Job: pass the torque of a very small electric motor to a crown gear at right angles, in a toy drone's rotor drive. Each drone has four; 800,000 a year.

Requirements, with lengths from the motor's front face along its shaft:

- Motor shaft: smooth, 1 mm across, ending at 5 mm. No flat or thread.
- A fixed wall of the housing reaches to 1 mm.
- Crown gear: acetal, 36 teeth, module 0.3, pressure angle 20°; ratio 4:1. Its teeth lie between 2.1 and 3.0 mm. Their tips come to 1.19 mm from the motor's axis, and the gaps between them are 1.85 mm from it.
- The crown gear's hub begins at 6.5 mm.
- Torque 0.95 mN m rated, 1.33 peak; up to 55,000 rpm.
- No lubrication after assembly, and quiet running.

The ratio fixes nine teeth. The peak force on a tooth is 1.33 mN m / 1.35 mm = 1 N, which moulded nylon can carry, and nylon runs quietly on a plastic gear. At this number, cutting teeth one by one would cost too much.

Nine teeth of normal form would be thin at the root. The profile is shifted outward by 0.4 of the module, which thickens them. The tips then stand at a radius of 1.74 mm, 0.11 short of the crown gear's floor, and the gaps at 1.10 mm.

With a smooth shaft, only a press fit can carry the torque. The bore is 0.95 mm, which leaves 0.62 mm of nylon under the gaps. It has to be held to ±0.03 mm, or the grip is lost.

The pinion is 3.3 mm long, much more than the 0.9 mm of mesh, to give the press fit its length. Pressed on flush with the shaft's end, it clears the wall by 0.7 mm.

CAD program (build123d, mm):

```python
"""Pinion, its axis along z. Its end toward the motor lies at z = 0, which is 1.7 mm from the motor's front face."""

import math
from build123d import *

CUT = Mode.SUBTRACT
MOTOR_SHAFT = 1
MODULE = 0.3
PRESSURE = 20
PINION_TEETH = 9
SHIFT = 0.4
PINION_L = 3.3
PINION_TIGHT = 0.05


def tan(degrees):
    return math.tan(math.radians(degrees))


def polar(r, degrees, x=0, y=0):
    return x + r * math.cos(math.radians(degrees)), y + r * math.sin(math.radians(degrees))


PITCH_R = MODULE * PINION_TEETH / 2
BASE_R = PITCH_R * math.cos(math.radians(PRESSURE))
TIP_R, GAP_R = PITCH_R + MODULE * (0.9 + SHIFT), PITCH_R - MODULE * (1.25 - SHIFT)


def half_tooth(r):
    """Half the angle, in radians, that a pinion tooth takes at radius r."""
    involute = lambda a: math.tan(a) - a
    return (math.pi / 2 + 2 * SHIFT * tan(PRESSURE)) / PINION_TEETH + involute(math.radians(PRESSURE)) - involute(math.acos(min(BASE_R / r, 1)))


flank = lambda r, way: polar(r, way * math.degrees(half_tooth(r)))
with BuildPart() as pinion:
    with BuildSketch(mode=Mode.PRIVATE) as tooth:
        with BuildLine():
            for way in (1, -1):
                Line(flank(GAP_R - 0.2, way), flank(BASE_R, way))
                Spline([flank(BASE_R + (TIP_R - BASE_R) * (k / 4) ** 1.5, way) for k in range(5)])
            Line(flank(TIP_R, 1), flank(TIP_R, -1))
            Line(flank(GAP_R - 0.2, 1), flank(GAP_R - 0.2, -1))
        make_face()
    with BuildSketch():
        Circle(GAP_R)
        with PolarLocations(0, PINION_TEETH):
            add(tooth.sketch)
        Circle((MOTOR_SHAFT - PINION_TIGHT) / 2, mode=CUT)
    extrude(amount=PINION_L)

result = pinion.part
```
